- Large wheel of the first reduction in a small hoist: 11:1, from a motor pinion to a layshaft.
- Pinion: 10 teeth, module 1.25, 20° pressure angle, profile shift +0.4. The axes lie 75 mm apart.
- Layshaft seat: 14.03 mm, with a 5 x 5 x 18 mm key sunk 3 mm into the shaft.
- Datum: the inner ring of a 6301 bearing, on which one end of the wheel bears. Only that ring may be touched; it is 20 mm across. A shoulder on the shaft stops the other end at 23 mm.
- The pinion's full teeth reach from 7 to 22 mm from the datum.
- Torque: 35 N m at the rated load, 59 N m at starting, 230 rpm, in grease.
- The gear room has a radius of at least 70.9 mm beside the wheel.
- Wanted: 30,000 a year, light and cheap.

The ratio gives 110 teeth. A shift of -0.4 balances the pinion's +0.4 and keeps the 75 mm centre distance. The tip radius is then 69.5 mm, 1.4 mm clear of the room.

At the rated load the teeth carry 35 / 0.069 = 510 N, which a 15 mm face in hardened 20MnCr5 takes. The body needs far less metal than that face, so the blank is forged with a 4 mm web between rim and hub. That saves about 0.95 kg over a plain disc. The rim keeps more than 5 mm under the teeth, and the hollows have 7° of draft for the forging die.

After turning, the teeth are hobbed, the keyway is broached and the wheel is hardened. The hub is 23 mm long and fills the space between bearing and shoulder. On the bearing's side only a raised land of 9 mm radius touches, so the hub stays off the seal and the outer ring.

The part in CadQuery (millimetres):

```python
"""First wheel. Origin on the axis, at the rim's face toward the bearing, 7 mm from the datum; Z points to the shaft's shoulder."""

from math import acos, atan2, cos, degrees, hypot, pi, radians, sin, tan
import cadquery as cq

FORGE_DRAFT = 7
FIRST_WHEEL = (1.25, 110, -0.4)
PRESSURE_ANGLE, BACKLASH = 20, 0.12
LAY_KEY = (5, 5, 18, 3)
HUB_KEYWAY_R = 0.5
CASE_X = 263
GASKET = 0.5
COVER_X = CASE_X - GASKET
LAY_SEAT_D = 14
LAY_PINION_X = (285.5, 322)
FIRST_WHEEL_X, FIRST_FACE = 269.5, 15
FIRST_BLANK = {"gear": FIRST_WHEEL, "face": FIRST_FACE, "web": 4, "rim_r": 61, "hub_r": 15, "hub": (COVER_X - FIRST_WHEEL_X, LAY_PINION_X[0] - FIRST_WHEEL_X),
               "bore": LAY_SEAT_D, "key": LAY_KEY, "land_r": 9}


def polar(radius, angle):
    return radius * cos(radians(angle)), radius * sin(radians(angle))


def drafted(depth, angle):
    return depth * tan(radians(angle))


def plain_bore(d, start, end):
    r = d / 2
    return [(r + 0.7, start), (r, start + 0.7), (r, end - 0.7), (r + 0.7, end)]


def tip_radius(gear):
    module, teeth, shift = gear
    return module * (teeth / 2 + 1 + shift)


def tooth_outline(gear, backlash=0):
    """Involute teeth with the root fillet of an ISO 53 hob, the first on +X."""
    module, teeth, shift = gear
    pressure, pitch, nose = radians(PRESSURE_ANGLE), module * teeth / 2, 0.38 * module
    base, tip, dedendum = pitch * cos(pressure), tip_radius(gear), 1.25 * module
    sunk = dedendum - shift * module - nose
    aside = pi * module / 4 + backlash / 2 - dedendum * tan(pressure) - nose * (1 - sin(pressure)) / cos(pressure)

    def on_fillet(normal):
        across, out = sunk / tan(normal) + nose * cos(normal), pitch - sunk - nose * sin(normal)
        return hypot(across, out), 180 / teeth - degrees(atan2(across, out) - (sunk / tan(normal) - aside) / pitch)

    def on_involute(radius):
        roll = acos(base / radius)
        return radius, degrees((module * (pi / 2 + 2 * shift * tan(pressure)) - backlash) / (2 * pitch) + tan(pressure) - pressure - tan(roll) + roll)

    root = [on_fillet(radians(normal)) for normal in (PRESSURE_ANGLE, 28, 42, 65)]
    flank = [root[0], *[on_involute(root[0][0] + share * (tip - root[0][0])) for share in (0.15, 0.4, 0.7, 1)]]
    gap = [*root, (pitch - sunk - nose, 180 / teeth), *[(radius, 360 / teeth - angle) for radius, angle in root[::-1]]]

    wire = cq.Workplane("XY").moveTo(*polar(root[0][0], -root[0][1]))
    for centre in (360 * k / teeth for k in range(teeth)):
        rising = [polar(radius, centre - angle) for radius, angle in flank]
        falling = [polar(radius, centre + angle) for radius, angle in flank[::-1]]
        bottom = [polar(radius, centre + angle) for radius, angle in gap]
        wire = (
            wire.spline(rising[1:], includeCurrent=True)
            .threePointArc(polar(tip, centre), falling[0])
            .spline(falling[1:], includeCurrent=True)
            .spline(bottom[1:], includeCurrent=True)
        )
    return wire.close()


def keyway_reach(key, d):
    _, height, _, depth = key
    return d / 2 + height - depth + 0.3


def keyway(key, d, start, end):
    reach = keyway_reach(key, d)
    return (
        cq.Workplane("XY", origin=(reach / 2, 0, start))
        .rect(reach, key[0])
        .extrude(end - start)
        .edges("|Z")
        .fillet(HUB_KEYWAY_R)
    )


def wheel_hollow(blank, way):
    """The forged hollow on one side of a wheel, from hub to rim."""
    web, hub_end, face = (blank["face"] + way * blank["web"]) / 2, blank["hub"][way > 0], blank["face"] * (way > 0)
    return [
        (blank["hub_r"] - drafted(abs(hub_end - web), FORGE_DRAFT), hub_end),
        (blank["hub_r"], web),
        (blank["rim_r"], web),
        (blank["rim_r"] + drafted(abs(face - web), FORGE_DRAFT), face),
    ]


blank = FIRST_BLANK

rim = blank["rim_r"] + 2
corners = [
    *wheel_hollow(blank, -1),
    (rim, 0),
    (rim, blank["face"]),
    *wheel_hollow(blank, 1)[::-1],
    *plain_bore(blank["bore"], *blank["hub"])[::-1],
]
# The corners of the web are rounded
section = (
    cq.Sketch()
    .polygon([*corners, corners[0]])
    .vertices(cq.selectors.BoxSelector((blank["hub_r"] - 1, 5, -1), (blank["rim_r"] + 1, 10, 1)))
    .fillet(3)
)
body = cq.Workplane("XZ").placeSketch(section).revolve(360, (0, 0, 0), (0, 1, 0))

end = blank["hub"][0]
land = (
    cq.Workplane("XZ")
    .polyline([(blank["land_r"], end), (blank["land_r"] + 1, end + 1), (blank["hub_r"], end + 1), (blank["hub_r"], end)])
    .close()
    .revolve(360, (0, 0, 0), (0, 1, 0))
)
body = body.cut(land).cut(keyway(blank["key"], blank["bore"], *blank["hub"]))

teeth = tooth_outline(blank["gear"], BACKLASH).moveTo(0, 0).circle(rim).extrude(blank["face"])

result = body.union(teeth)
```
